- Carries an air cylinder's force from piston to load: up to 8.6 kN, in a hard stop.
- Datum: the inner end, which bears on the floor of the piston's socket, 20 H8 and 24 mm deep. An M12 bolt comes through that floor and stands 18 mm proud. An O-ring 17x1.5 must seal inside the socket.
- Retracted, the cylinder's mounting face is at 110.2 mm and the end of its front boss at 125.2 mm. The tip must stand 57 mm beyond the mounting face.
- Runs 75.5 mm through a 20 mm bush and a lip seal, which are slid on over the outer end.
- Outer end to ISO 4395: M16x1.5, 32 mm long, with 17 mm spanner flats that never enter the seal.
- Factory air, no oil. The shop cannot grind or chrome.

The running surface must be hard, smooth and rust-resistant, and the shop cannot produce one. So the rod starts as C45 bar sold ground to 20 f7, chromed and polished. Only the ends are machined.

Its length is 110.2 + 57 = 167.2 mm, with the thread's shoulder at 135.2. The 17 mm flats take the 8 mm behind it and stay 2 mm outside the front boss when retracted. The shoulder is tapered to 17.6 mm to lead the bush and seal on.

The weakest section is at the O-ring groove, where the tapped hole leaves 130 mm²: at most 8,600 / 130 = 66 MPa before the bolt's preload.

At the inner end, the M12 thread is tapped 25 mm deep for 18 mm of bolt, so the bolt cannot bottom. The O-ring groove is 17.6 mm in diameter, which squeezes the cord by 20% in the socket and leaves 2.8 mm of steel round the thread.

The model, in CadQuery:

```python
"""Piston rod."""

import cadquery as cq

STROKE = 75
TRAVEL = STROKE + 0.5  # the middle of the stroke's tolerance, +1/0
EDGE = 0.5
CAP_T = 27.5
SPIGOT_H = 6
SPIGOT_END = CAP_T + SPIGOT_H
PISTON_W = 27
BOLT_D = 12
ROD_D, ROD_REACH = 20, 57  # the series' reach when retracted
ROD_GROUND = ROD_D - 0.03  # chromed and polished bar, the middle of f7
ROD_M = 16
ROD_THREAD = 32
RELIEF_D = 13.8
RELIEF_W = 3
FLATS = 17
FLATS_L = 8
ROD_CHAMFER = 1.2
ROD_TAP, ROD_DRILL, ROD_DRILL_DEPTH = 25, 10.2, 29  # tapped four pitches past the bolt
ROD_GLAND_D, ROD_GLAND_W, ROD_GLAND_Z = 17.6, 2, 5  # for an O-ring 17 x 1.5
BUMPER_T = 1.2
BARREL_L = TRAVEL + PISTON_W + 2 * (SPIGOT_H + BUMPER_T)
BODY_L = BARREL_L + 2 * CAP_T
PISTON_HOME = SPIGOT_END + BUMPER_T
ROD_L = BODY_L + ROD_REACH - PISTON_HOME - PISTON_W
SHOULDER = ROD_L - ROD_THREAD


def half_section(*corners):
    """The sketch of a round feature, from (diameter, z) corners."""
    return cq.Workplane("XZ").polyline([(d / 2, z) for d, z in corners]).close()


def band(inner, outer, z, width):
    """The sketch of a plain ring or groove."""
    return half_section((inner, z), (outer, z), (outer, z + width), (inner, z + width))


d = ROD_GROUND
rod = half_section(
    (0, 0), (d - 2 * EDGE, 0), (d, EDGE), (d, SHOULDER - 2 * ROD_CHAMFER), (d - 2 * ROD_CHAMFER, SHOULDER),
    (ROD_M, SHOULDER), (ROD_M, ROD_L - ROD_CHAMFER), (ROD_M - 2 * ROD_CHAMFER, ROD_L), (0, ROD_L),
).revolve(360, (0, 0, 0), (0, 1, 0))
rod = rod.cut(band(RELIEF_D, ROD_D, SHOULDER, RELIEF_W).revolve(360, (0, 0, 0), (0, 1, 0)))
rod = rod.cut(band(ROD_GLAND_D, ROD_D, ROD_GLAND_Z, ROD_GLAND_W).revolve(360, (0, 0, 0), (0, 1, 0)))

flats = cq.Workplane("XY").workplane(offset=SHOULDER).circle(ROD_D).rect(FLATS, FLATS).extrude(-FLATS_L)
rod = rod.cut(flats)

rod = rod.cut(cq.Workplane("XY").circle(BOLT_D / 2).extrude(ROD_TAP))
rod = rod.cut(cq.Workplane("XY").circle(ROD_DRILL / 2).extrude(ROD_DRILL_DEPTH))

result = rod
```
